Please design the plate that holds the film drive's stepper motor behind its bearing housing, inside the cabinet of a sachet machine.

Take the driven wheel shaft's axis as datum. The motor's axis lies 33 mm to one side at the same height, because a 20-tooth pinion meshes there with a 24-tooth gear of module 1.5. The motor is a NEMA 23: spigot 38.1 mm across and 1.6 mm high, four 5 mm flange holes on a 47.14 mm square, body 56.4 mm square, 0.7 kg, 1.2 N m at most.

The housing has two through holes for M6 screws, 36 mm above and below the shaft's axis. Their heads, 10 mm across, lie on the motor's side of the plate. The plate's front stands 22 mm behind the housing, held off by a spacer 12 mm across on each screw, and the gears take up 21 mm of that. The fitter must be able to set the backlash. It is dry there. Yearly need: 300.

A flat plate does this job, so it is laser cut from 4 mm S235, tapped in a jig and zinc plated. It stays dry inside the cabinet, where stainless would gain nothing.

A 38.2 mm hole centres the motor by its spigot, and four M4 threads on the 47.14 mm square take its screws. The two 6.6 mm holes for the M6 screws are 33 mm to the side, 72 mm apart. They leave 0.3 mm of play each way, with which the fitter sets the backlash before tightening.

The outline is 76 x 90 mm. It is off centre by 6 mm toward the housing screws, so that it reaches 11 mm past them and about 8 mm past the motor's outer threads. The screw heads clear the motor's body by 36 - 5 - 28.2 = 2.8 mm.

At full torque the teeth push with 1.2 N m / 15 mm = 80 N, parallel to the plate, the direction in which it is stiffest.

The part in build123d (millimetres):

```python
"""Stepper plate. Its origin is the motor's axis, on the face that the motor lies against; y is up and z points to the housing.
The driven wheel shaft's axis is at x = -33."""

from build123d import *

X, Y, Z, ZERO = Vector(1, 0, 0), Vector(0, 1, 0), Vector(0, 0, 1), Vector(0, 0, 0)
NEAR, FAR = -1, 1  # the two sides of an axis
SIDES = (NEAR, FAR)
CUT = Mode.SUBTRACT
CLEAR = {3: 3.4, 4: 4.5, 5: 5.5, 6: 6.6, 8: 9, 10: 11}
PULL_D = 36
MODULE = 1.5
GEAR_TEETH = 24
PINION_TEETH = 20
PULL_Y = PULL_D / 2
STEPPER_Y, NEMA23 = PULL_Y + MODULE * (GEAR_TEETH + PINION_TEETH) / 2, 47.14
HOUSING_PITCH = 72
STEPPER_PLATE_T = 4


def place(at, way=Z, across=None):
    """A frame at a point, its z along way and its x along across."""
    return Location(Plane(at, x_dir=across or (Y if abs(way.X) > 0.99 else X), z_dir=way))


def places(points, way=Z, across=None):
    return [place(point, way, across) for point in points]


def corners(length, width, z=0):
    return [Vector(a * length / 2, b * width / 2, z) for a in SIDES for b in SIDES]


def about(size):
    return -size / 2, size / 2


def drill(d, depth, points, way=Z):
    with Locations(*places(points, way)):
        Cylinder(d / 2, depth, align=(Align.CENTER, Align.CENTER, Align.MIN), mode=CUT)


def pad(length, width, height, radius=0, frame=Location(), mode=Mode.ADD, taper=0):
    """A rectangle with round corners, raised from a frame."""
    with BuildSketch(Plane(frame)) as outline:
        if 2 * radius >= min(length, width):
            SlotOverall(max(length, width), min(length, width), rotation=90 * (width > length))
        elif radius:
            RectangleRounded(length, width, radius)
        else:
            Rectangle(length, width)
    extrude(outline.sketch, height, dir=Plane(frame).z_dir, taper=taper, mode=mode)


offset = PULL_Y - STEPPER_Y
with BuildPart() as plate:
    pad(76, HOUSING_PITCH + 18, STEPPER_PLATE_T, 4, Pos(-6, 0))
    drill(38.2, STEPPER_PLATE_T, [ZERO])  # NEMA 23
    drill(4, STEPPER_PLATE_T, corners(NEMA23, NEMA23))
    drill(CLEAR[6], STEPPER_PLATE_T, [(offset, v) for v in about(HOUSING_PITCH)])

result = plate.part
```
